A wearer turns this spindle by half a turn to free his artificial knee for cycling, and back again to walk. It sits in a 4 mm blind hole; measure along it from the axis of a pushrod that meets it at right angles. The pushrod is 2.95 mm across but ends in a nose 2 mm across and 2 mm long; it must move 1.4 mm between the two settings, and is pressed back by oil at 14 bar. The hole ends at −5.8 mm and opens at 10 mm on a flat face, from which two sprung 2 mm balls stand out, 3.9 mm either side. A 1.5 mm coiled pin, whose own hole is drilled right through to the outside, crosses the hole at −3.2 mm, 2.05 mm off the axis on the side away from the pushrod. The pin and the line through the two balls both lie square to the pushrod. The pushrod's own O-ring holds the oil back; a 2.5 × 1 mm O-ring on the spindle must keep rain out at the mouth. The hand lever is 2 mm wire. There are 400 a year, used in rain.

Turned from 303 stainless, the spindle joins cam, stop, seal and detent in one piece.

The cam is a 2.4 mm round, set 0.7 mm off the axis, so half a turn moves the pushrod by 1.4 mm. Both settings lie on a dead centre, where the oil's 10 N on the pushrod cannot turn it back.

At −3.2 mm a groove is cut half round, between two flats. The cross pin runs in it, keeps the spindle from coming out, and meets a flat at each end of the half turn. One pin thus does three jobs.

The O-ring's groove is at 4.8 mm, between cam and mouth. It does not guard the cross pin's hole, which lies further in and is open at both ends. A coiled pin is not tight, so both ends are packed with waterproof grease once the pin is in, and again at each service, with the damper out, as the knee covers them. Sealant would be wrong, as this hole is the only way out for oil that weeps past the pushrod's O-ring. Shut in, that oil would build up against the pushrod until it no longer came back, and the knee would stay free when set to walk. Outside, a 10.5 mm disc carries two 1.5 mm holes that the sprung balls drop into at either setting. Behind it, a 6 mm head is cross-drilled to 2.05 mm for the wire lever.

The part in build123d (millimetres):

```python
"""Selector. At one stop its cam leaves the pushrod alone; at the other it presses the pushrod in by 1.4, and the knee swings free.

z runs out of the hole from the pushrod's axis. The spindle is drawn set for walking, with the pushrod coming from +y."""

import math
from build123d import *

EAR_R = 10
SMALL_GROOVE = 1.4
SELECTOR_D = 4
SELECTOR_END = -5.3
SELECTOR_HEAD = (EAR_R + 0.1, 15)
SELECTOR_SEAL = 4.8
SELECTOR_R, SELECTOR_HEAD_D, SELECTOR_SEAL_D, DISC_D, DISC_T = SELECTOR_D / 2 - 0.025, 6, 2.4, 10.5, 1.3
CAM_R, CAM_W, CAM_LIFT = 1.2, 2.6, 1.4  # an eccentric, on a dead centre at each end of its half turn
KEEPER_AT = (-3.2, 2.05)  # the cross pin; its hole's ends are packed with grease, never sealant, so that weeping oil gets out
KEEPER_GROOVE = (2.5, 1.6)
DETENT_X = 3.9
DETENT_SEAT = 1.5
LEVER_HOLE = 2.05


def corners(points):
    """A half section as (r, z, radius of the arc that ends there). A third number in a given point breaks that corner, a fourth is such a radius."""
    out = []
    for k, (r, z, *more) in enumerate(points):
        if more and more[0]:
            for other in (points[k - 1], points[(k + 1) % len(points)]):
                share = more[0] / math.dist((r, z), other[:2])
                out.append((r + (other[0] - r) * share, z + (other[1] - z) * share, 0))
        else:
            out.append((r, z, more[1] if len(more) > 1 else 0))
    return out


def half_section(points):
    points = corners(points)
    with BuildSketch(Plane.XZ) as sketch:
        with BuildLine():
            for a, b in zip(points, points[1:] + points[:1]):
                RadiusArc(a[:2], b[:2], b[2]) if b[2] else Line(a[:2], b[:2])
        make_face()
    return sketch.sketch


def groove(d, root, middle, width):
    """Four points of a groove in an outside diameter, going up."""
    return [(d / 2, middle - width / 2), (root / 2, middle - width / 2), (root / 2, middle + width / 2), (d / 2, middle + width / 2)]


def hole(at, along, *steps, lead=0.0):
    """The room of a stepped hole: (diameter, depth) for each step, and a chamfer at its mouth."""
    with BuildPart(Plane(at, z_dir=along)) as room:
        for d, depth in steps:
            Cylinder(d / 2, depth, align=(Align.CENTER, Align.CENTER, Align.MIN))
        if lead:
            Cone(steps[0][0] / 2 + lead, steps[0][0] / 2, lead, align=(Align.CENTER, Align.CENTER, Align.MIN))
    return room.part


SELECTOR_SECTION = [(0, SELECTOR_END), (SELECTOR_R, SELECTOR_END, 0.3), *groove(2 * SELECTOR_R, SELECTOR_SEAL_D, SELECTOR_SEAL, SMALL_GROOVE), (SELECTOR_R, SELECTOR_HEAD[0]),
                    (DISC_D / 2, SELECTOR_HEAD[0]), (DISC_D / 2, SELECTOR_HEAD[0] + DISC_T, 0.3), (SELECTOR_HEAD_D / 2, SELECTOR_HEAD[0] + DISC_T), (SELECTOR_HEAD_D / 2, SELECTOR_HEAD[1], 0.4), (0, SELECTOR_HEAD[1])]
LEVER_AT = (sum(SELECTOR_HEAD) + DISC_T) / 2


def cam_outline():
    with BuildSketch() as outline:
        with Locations((0, -CAM_LIFT / 2)):
            Circle(CAM_R)
    return outline.sketch


def keeper_outline():
    """The floor of the keeper's groove: half a circle between two flats."""
    with BuildSketch() as outline:
        SlotCenterPoint((SELECTOR_R / 2, 0), (0, 0), KEEPER_GROOVE[0])
    return outline.sketch


with BuildPart() as selector:
    revolve(half_section(SELECTOR_SECTION), Axis.Z)
    for floor, z, width in ((cam_outline(), 0, CAM_W), (keeper_outline(), KEEPER_AT[0], KEEPER_GROOVE[1])):
        with BuildSketch(Plane.XY.offset(z)):
            Circle(SELECTOR_D)
            add(floor, mode=Mode.SUBTRACT)
        extrude(amount=width / 2, both=True, mode=Mode.SUBTRACT)
    for x in (-DETENT_X, DETENT_X):
        add(hole((x, 0, SELECTOR_HEAD[0]), (0, 0, 1), (DETENT_SEAT, DISC_T)), mode=Mode.SUBTRACT)
    add(hole((0, -SELECTOR_HEAD_D, LEVER_AT), (0, 1, 0), (LEVER_HOLE, 2 * SELECTOR_HEAD_D)), mode=Mode.SUBTRACT)

result = selector.part
```
